Design the floor of an incubator chamber, 2,000 a year. It lives in nearly saturated air at up to 45 °C, gets wet, and is wiped with 70 % ethanol.

The chamber is 490 mm wide inside. Measure from its middle, its front edge and the floor's upper face.

- Side walls: 0.8 mm sheet, inner faces 245 mm either side, lower edges 40 mm up.
- Back: a pressed tray with 30 mm inner corner radii, whose rim meets the floor 492 mm behind the front.
- Front seal: grips a 0.8 mm edge.
- Two rails underneath, 188 to 212 mm either side, 460 mm long, carry the chamber. Each wall brings down about 170 N: half of three 70 N shelves and of 13 kg of chamber parts.
- Water pan: slides in from the front along the middle. Its flat bottom is about 204 mm wide, rounding up at 6.8 mm radius into sloping sides. It must stay straight.

Wet air and ethanol call for stainless 304. The sheet is 0.8 mm, to match the walls and fit the seal. It is cut, embossed and rolled, then polished after welding.

The floor turns up at both sides with a 30 mm inner radius. This follows the back's corners and leaves no sharp corner to wipe. The sides rise 40 mm, so above the bend there are 10 mm of straight sheet to weld to the wall, and the seam lies clear of water on the floor.

The walls stand 33 mm outside the rails. 170 N x 33 mm, spread over 460 mm of rail, gives 5,610 / (460 x 0.8² / 6) = 114 MPa, below the 210 MPa or so at which 304 yields.

Two beads, 110 mm either side of the middle and 2 mm high, guide the pan. They lie beside its rounded bottom edges with about 1 mm of play. Their 45° flanks are easy to wipe.

The part in build123d (millimetres):

```python
"""Chamber floor: a sheet turned up at both sides, with two beads that guide the water pan.

The chamber's roof is the same sheet upside down, without the beads.
The origin is at mid-length on the underside: the front edge lies at y = -246, the upper face at z = 0.8.
"""

from itertools import pairwise
from build123d import *

THIN = 0.8
ROOM_W = 490
ROOM_BACK = 517
ROOM_R = 30
BACK_DEPTH = 25
ROOF_LEG = 40
WALL_LENGTH = ROOM_BACK - BACK_DEPTH
BEAD, BEADS = (340, 4, 2), [(-110, 40), (110, 40)]


def outline(*corners):
    """A face through these corners; a third number rounds its corner."""
    with BuildSketch() as face:
        Polygon(*[corner[:2] for corner in corners], align=None)
        for x, y, radius in (corner for corner in corners if len(corner) == 3):
            fillet(face.vertices().sort_by_distance((x, y, 0))[0], radius)
    return face.sketch


def fold(points, t, radius=None):
    """The section of a sheet bent along these points; its metal lies to their left."""
    radius = radius or t
    ways = [(Vector(b) - Vector(a)).normalized() for a, b in pairwise(points)]
    lefts = [Vector(-way.Y, way.X) for way in ways]
    near, far = [], []
    for point, m, n in zip(points, lefts[:1] + lefts, lefts + lefts[-1:]):
        across, turn = Vector(point) + (m + n) * (t / (1 + m.dot(n))), m.cross(n).Z
        near.append(point + ((radius + t * (turn > 0),) if turn else ()))
        far.append((across.X, across.Y) + ((radius + t * (turn < 0),) if turn else ()))
    return outline(*near, *far[::-1])


def bent(points, t, width, radius=None):
    """A strip of that width along y, bent along points in (x, z)."""
    with BuildPart() as strip:
        with BuildSketch(Plane.XZ):
            add(fold(points, t, radius))
        extrude(amount=width / 2, both=True)
    return strip.part


def make_chamber_roof():
    half, leg = ROOM_W / 2 + THIN, ROOF_LEG + THIN
    return bent([(-half, leg), (-half, 0), (half, 0), (half, leg)], THIN, WALL_LENGTH, ROOM_R)


length, width, high = BEAD
with BuildPart() as floor:
    add(make_chamber_roof())
    for z, mode in ((THIN, Mode.ADD), (0, Mode.SUBTRACT)):
        with BuildSketch(Plane.XY.offset(z)):
            with Locations(*BEADS):
                SlotOverall(length + 2 * high, width + 2 * high, rotation=90)
        extrude(amount=high, taper=45, mode=mode)

result = floor.part
```
